Corner post of a wooden media console for living rooms, 300 a year. Datum: outer corner at the floor; x back from the front face, y in from the end face, z up.

- Top rails, front (45 wide) and end (40 wide), rest on it at z 560 and finish at 600. On each outer face the joint slants from the outer corner at 600 to the inner edge at 560. Below that line the rails are rebated from their outer faces, 9 deep (front) and 8 (end). Where the laps meet, the rails' tips are bevelled 6 x 6 underneath. Their undersides take 10 mm dowels, 30 deep, at (19, 30) and (35, 18).
- Lower rails, flush outside: tenons 12 thick, 8 behind the faces, z 60–85 and 285–310, mitred tips 9 from the far face.
- End panel's rim: 6 thick, y 4–10, z 87–283, to x 37.
- Shelf's corner: z 305–311, to x 37, y 32.
- A drawer slide lies along y 40.
- Felt pad, 2 thick.

Load: 700 N down, 31 Nm from the front top rail.

Pine, sawn to 45 x 40 and routed. Even where the mortises meet beside the shelf's notch, nearly 900 mm² is left, so 700 N gives under 1 MPa. The section modulus there is about 6500 mm³ against bending by the front rail, so the 31 Nm adds 4.8 MPa at most, even if all of it comes down that far. Together that is under 6 MPa, a quarter of the 24 MPa bending strength of C24 pine. The joints decide the shape, not the load.

The head keeps two laps, 9 mm thick on the front and 8 mm on the end, cut to the slanting lines. They glue long grain to long grain in the rails' rebates. Inside them a square shoulder at 560 carries the rails, with two dowel holes 30.5 deep. The shoulder is routed from two faces, which leaves a small round between the laps.

The four mortises meet in pairs so that the mitred tenons can go deep. Their corners are relieved for a 6 mm cutter, so the tenons stay square. A 10 mm deep groove takes the end panel, and a notch takes the shelf's corner.

Edges are rounded 2 mm, but from 55 to 315 the inner ones stay square, where rails and slide lie flush. The foot is rounded 4 mm.

The part in FreeCAD (millimetres):

```python
"""Front left leg. Outer corner on the z axis, x across the case, y along it (toward -y if hand is -1)."""

import FreeCAD as App
import Part
from FreeCAD import Vector

HEIGHT = 600
LEG_X, LEG_Y = 45, 40  # the long rails are LEG_X wide, the end rails LEG_Y
RAIL = 40  # height of every rail
CLEARANCE, OPENING = 55, 180  # under the bottom rails; between them and the shelf rails
EASE, FOOT_R = 2, 4  # rounded edges and feet; a leg's inner rounds stop at the base, where the joints are flush
PAD_T = 2
Z_BASE = CLEARANCE + RAIL
Z_SHELF, Z_TOP = Z_BASE + OPENING, HEIGHT - RAIL  # undersides of the shelf rails and top rails
BOARD_T = 4
PLY = 6
GROOVE_D = 10
FIT = 0.2  # play in glued joints
GROOVE, PANEL_T = PLY + FIT, PLY + 2 * BOARD_T
GROOVE_AT = PANEL_T / 2
CUTTER, RELIEF = 6, 2  # mortise corners are cleared by a round whose centre lies RELIEF inside
TENON_T = 12
TENON_W = 25
CHEEK = 8
LAP = 1 / 5
LAP_R = 5
DOWEL_D = 10
DOWEL_L = 60
GLUE_ROOM = 0.5
DOWEL_IN = 10  # from a lap, and from the leg's inner face
LEG_DOWELS = [(LEG_X - DOWEL_IN, LAP * LEG_Y + DOWEL_IN), (LAP * LEG_X + DOWEL_IN, LEG_Y - DOWEL_IN)]
DOWEL_HOLE = DOWEL_L / 2 + GLUE_ROOM
TENON_AT = CHEEK + TENON_T / 2
MORTISES_Z = [Z_BASE - GROOVE_D - TENON_W / 2, Z_SHELF + GROOVE_D + TENON_W / 2]

X, Y, Z = Vector(1, 0, 0), Vector(0, 1, 0), Vector(0, 0, 1)


def edges_along(shape, axis):
    """Edges of a prism that run along axis."""
    return [e for e in shape.Edges if abs(e.tangentAt(e.FirstParameter).dot(axis)) > 0.999]


def prism(points, travel):
    """Solid swept by the polygon through points."""
    return Part.Face(Part.makePolygon(points + points[:1])).extrude(travel)


def mortise(centre, into, w, h, depth):
    """Cutter for the mortise for a square tenon of w x h, centred on centre."""
    across = into.cross(Z)

    def corners(half_w, half_h):
        signs = ((-1, -1), (1, -1), (1, 1), (-1, 1))
        return [centre + across * (i * half_w) + Z * (j * half_h) for i, j in signs]

    half_w, half_h = (w + FIT) / 2, (h + FIT) / 2
    block = prism(corners(half_w, half_h), into * depth)
    rounds = [
        Part.makeCylinder(CUTTER / 2, depth, p, into)
        for p in corners(half_w - RELIEF, half_h - RELIEF)
    ]
    return block.multiFuse(rounds).removeSplitter()


hand = -1

leg = Part.makeBox(LEG_X, LEG_Y, HEIGHT - PAD_T, Vector(0, 0, PAD_T))
leg = leg.makeFillet(EASE, edges_along(leg, Z))
beside_base = Part.makeBox(LEG_X, LEG_Y, OPENING + 2 * RAIL, Vector(0, 0, CLEARANCE))
outer_edge = [
    e for e in edges_along(beside_base, Z) if e.CenterOfMass.x < EASE and e.CenterOfMass.y < EASE
]
beside_base = beside_base.makeFillet(EASE, outer_edge)
leg = leg.fuse(beside_base).removeSplitter()

for across, width, along in ((X, LEG_X, Y), (Y, LEG_Y, X)):  # mitre and foot on both outer faces
    profile = [(0, PAD_T), (width, PAD_T), (width, Z_TOP), (0, HEIGHT)]
    side = prism([across * s + Z * z - along * LEG_X for s, z in profile], along * (2 * LEG_X))
    foot = [e for e in edges_along(side, along) if e.CenterOfMass.z < PAD_T + FOOT_R]
    leg = leg.common(side.makeFillet(FOOT_R, foot))

seat = Part.makeBox(LEG_X, LEG_Y, 2 * RAIL, Vector(LAP * LEG_X, LAP * LEG_Y, Z_TOP))
for along in (Y, X):  # seat between the laps
    leg = leg.cut(seat.makeFillet(LAP_R, edges_along(seat, along)))

for x, y, into, depth in (
    (TENON_AT, LEG_Y, Vector(0, -1, 0), LEG_Y - CHEEK),
    (LEG_X, TENON_AT, Vector(-1, 0, 0), LEG_X - CHEEK - TENON_T),
):  # mortises that meet
    for z in MORTISES_Z:
        leg = leg.cut(mortise(Vector(x, y, z), into, TENON_T, TENON_W, depth))

groove = Part.makeBox(  # for the end panel
    GROOVE_D,
    GROOVE,
    OPENING + 2 * GROOVE_D + CUTTER,
    Vector(LEG_X - GROOVE_D, GROOVE_AT - GROOVE / 2, Z_BASE - GROOVE_D - CUTTER / 2),
)
groove = groove.makeFillet(CUTTER / 2, edges_along(groove, X))
notch = Part.makeBox(  # for the corner of the shelf's tongue
    2 * GROOVE_D + CUTTER,
    GROOVE_D,
    GROOVE,
    Vector(LEG_X - GROOVE_D - CUTTER / 2, LEG_Y - GROOVE_D, Z_SHELF + RAIL - GROOVE_AT - GROOVE / 2),
)
notch = notch.makeFillet(CUTTER / 2, edges_along(notch, Y))
leg = leg.cut(groove).cut(notch)
for x, y in LEG_DOWELS:
    leg = leg.cut(Part.makeCylinder(DOWEL_D / 2, DOWEL_HOLE, Vector(x, y, Z_TOP - DOWEL_HOLE)))
leg = leg.removeSplitter()

if hand < 0:
    leg = leg.mirror(Vector(0, 0, 0), Y)

result = leg
Part.show(result)
```
